The coil of a 24 V valve needs a former: 5,200 turns of 0.09 mm enamelled wire, on all day at about 1 W, in up to 50 °C. Datum: the steel plate it stands on, at the coil's axis.

Through the middle passes a tube 6.4 mm across. A steel frame bridges the coil. Its legs are 17.6 mm apart inside, its roof is 18.5 mm up, it is 9 mm wide, and its inner bends have 0.8 mm radius. The former must not turn in the frame or be squeezed by it. The housing's roof is at 20.5 mm.

Two pins, 1.2 mm thick and 8 mm long, 5 mm apart, take the wire's ends and the supply leads. They belong on an open side of the frame, with 4 mm standing free. Where they are pressed in they are knurled, about 1.4 mm across the crests. The inner end of the wire must reach them without crossing the layers. Plan for 20,000 a year.

Constant warmth and live wire call for a flame-retardant, glass-filled PBT. It is injection moulded, with two slides for the winding space.

The barrel is 8.3 mm across round a 6.5 mm bore. The flanges are 17.2 mm, so 0.2 mm stays free at each leg. Wound to 16.1 mm, the space is 3.9 x 16.2 = 63 mm². The copper takes 33 mm² of that, or 52%, which a machine can wind. Overall height is 18.3 mm, 0.2 mm below the frame's roof. The top flange's edge slopes away from the frame's bends but still meets them before the roof, so the end play is 0.13 mm with the former centred. The frame does not squeeze it.

A lug, 8 mm wide and 2.8 mm thick, stands on the top flange just beside the frame. It meets the frame's edge and stops the former from turning. It also holds the pins in two holes 1.19 mm across and 4 mm deep, a press fit. A slot 1 mm wide and 0.3 mm deep under the top flange leads the inner wire out, clear of the layers.

The model, in FreeCAD:

```python
"""Bobbin."""

import math

import FreeCAD as App
import Part
from FreeCAD import Vector

DRAFT = 0.5
ROUND = 0.4
FRAME_W = 9
FRAME_H = 18.5
FRAME_R = 0.8
GUIDE_HOLE = 6.5
BOBBIN_D, BARREL_D, FOOT_T, FLANGE_T, END_PLAY = 17.2, 8.3, 1, 1.1, 0.2
WIRE_SLOT_W = 1
WIRE_SLOT_DEPTH = 0.3
TERMINAL_D = 1.2
TERMINAL_PITCH, TERMINAL_DEPTH, LUG_W, LUG_T, LUG_END = 5, 4, 8, 2.8, 10
TERMINAL_GRIP = 0.01  # the knurl's crests bite 0.1 a side deeper
BOBBIN_H = FRAME_H - END_PLAY
WINDOW_TOP = BOBBIN_H - FLANGE_T
LUG_Z = WINDOW_TOP + 0.1
TERMINALS = [Vector(LUG_END, side * TERMINAL_PITCH / 2, LUG_Z + LUG_T / 2) for side in (1, -1)]
SLOPE = math.tan(math.radians(DRAFT))


def turned(*points):
    """The solid of an outline of (radius, z) points about the z axis."""
    outline = [Vector(x, 0, z) for x, z in points]
    face = Part.Face(Part.makePolygon(outline + outline[:1]))
    return face.revolve(Vector(0, 0, 0), Vector(0, 0, 1), 360)


def post(d, root, tip):
    """A drafted boss or core pin, d across at its tip."""
    height = abs(tip - root)
    return Part.makeCone(d / 2 + height * SLOPE, d / 2, height, Vector(0, 0, root), Vector(0, 0, tip - root))


r, barrel, lug_x = BOBBIN_D / 2, BARREL_D / 2, FRAME_W / 2 + 0.3
bobbin = turned((0, 0), (r, 0), (r, FOOT_T - 0.1), (barrel, FOOT_T), (barrel, WINDOW_TOP), (r, LUG_Z),
                (r, BOBBIN_H - END_PLAY), (r - FRAME_R, BOBBIN_H), (0, BOBBIN_H))

# the terminal lug meets the frame's edge and keeps the bobbin from turning
lug = Part.makeBox(LUG_END - lug_x, LUG_W, LUG_T, Vector(lug_x, -LUG_W / 2, LUG_Z))
lug = lug.makeFillet(ROUND, [e for e in lug.Edges if e.BoundBox.ZLength > LUG_T / 2])
bobbin = bobbin.fuse(lug).removeSplitter()

# the start of the wire runs in this slot, clear of the layers
bobbin = bobbin.cut(Part.makeBox(LUG_END, WIRE_SLOT_W, WIRE_SLOT_DEPTH, Vector(barrel, -WIRE_SLOT_W / 2, WINDOW_TOP)))

for mouth in (0, BOBBIN_H):
    bobbin = bobbin.cut(post(GUIDE_HOLE, mouth, BOBBIN_H / 2))

# the pins stand out beside the winding space, so they go in before the wire
for terminal in TERMINALS:
    bobbin = bobbin.cut(Part.makeCylinder((TERMINAL_D - TERMINAL_GRIP) / 2, TERMINAL_DEPTH, terminal, Vector(-1, 0, 0)))

result = bobbin.removeSplitter()
Part.show(result)
```
